- The loose half of a clamp that grips the top of a column; the fixed half carries a machine's plate and drives.
- Datum: the column's axis at the clamp's mid-height; y points away from the fixed half.
- Column: tube 30 mm across with a 3 mm wall, ending 23 mm above the datum. The open end should be covered.
- Fixed half: 58 wide, 62 high, corners of 5 mm radius, its face at y = -0.5. Its bore ends 23 mm above the datum, under a roof. M6 threads 16 deep at x = ±22, z = ±21, for M6 x 30 socket-head screws.
- The clamp must hold 12 Nm about the column.
- Motor leads hang about 80 mm behind the axis. The back is visible and within reach of hands.
- 25 a year.

The cap only has to press evenly on the tube and let the screws stretch. It is milled from 6061-T6 to the fixed half's outline, 58 x 62 mm with 5 mm corners.

It reaches 22 mm behind the axis. That leaves 7 mm of metal behind the 30 mm bore, and 15 mm under the heads once the 11 mm counterbores are sunk 6.5 mm. With the gap, an M6 x 30 screw then reaches 14 mm into its 16 mm thread and can't bottom.

The split face lies 0.5 mm behind the axis. With the other half set back as much, a 1 mm gap stays open, so the screw force goes into the tube.

The bore stops 8 mm below the top, exactly at the column's end, and so covers the rear half of the open tube. The fixed half's roof covers the front half, and only the 1 mm gap stays open between them. The upper rear edge is rounded to 6 mm for the hands that reach behind the plate. A 12 mm round would be softer, but it would cut so far into the upper counterbores that the upper sides of those two screw heads stood about 1 mm out of it. With 6 mm all four heads lie sunk.

CAD program (CadQuery, mm):

```python
"""Head cap."""

import cadquery as cq

CLEARANCE = {2: 2.4, 2.5: 2.9, 3: 3.4, 4: 4.5, 5: 5.5, 6: 6.6}


def corners(x, y):
    return [(-x, -y), (x, -y), (x, y), (-x, y)]


COLUMN_D = 30
CLAMP_W, CLAMP_H, CLAMP_GAP, CLAMP_CORNER = 58, 62, 0.5, 5
CAP_D, CAP_ROUND = 22, 6  # a round of 12 would bare the upper screws' heads
CLAMP_SCREWS = corners(22, 21)
HEAD_ROOF = 8

side = (
    cq.Workplane("XY")
    .box(2 * CLAMP_W, 2 * CAP_D, CLAMP_H)
    .edges(">Y and >Z")
    .fillet(CAP_ROUND)
)

column = (
    cq.Workplane("XY", origin=(0, 0, -CLAMP_H / 2))
    .circle(COLUMN_D / 2)
    .extrude(CLAMP_H - HEAD_ROOF)
)

cap = (
    cq.Workplane("XZ", origin=(0, CAP_D, 0))
    .rect(CLAMP_W, CLAMP_H)
    .extrude(CAP_D - CLAMP_GAP)
    .edges("|Y")
    .fillet(CLAMP_CORNER)
    .intersect(side)
    .cut(column)
)

# The screws enter from the outer face; this plane has z as its first axis
cap = (
    cap.copyWorkplane(cq.Workplane("ZX", origin=(0, CAP_D, 0)))
    .pushPoints([(z, x) for x, z in CLAMP_SCREWS])
    .cboreHole(CLEARANCE[6], 11, 6.5)
)

result = cap
```
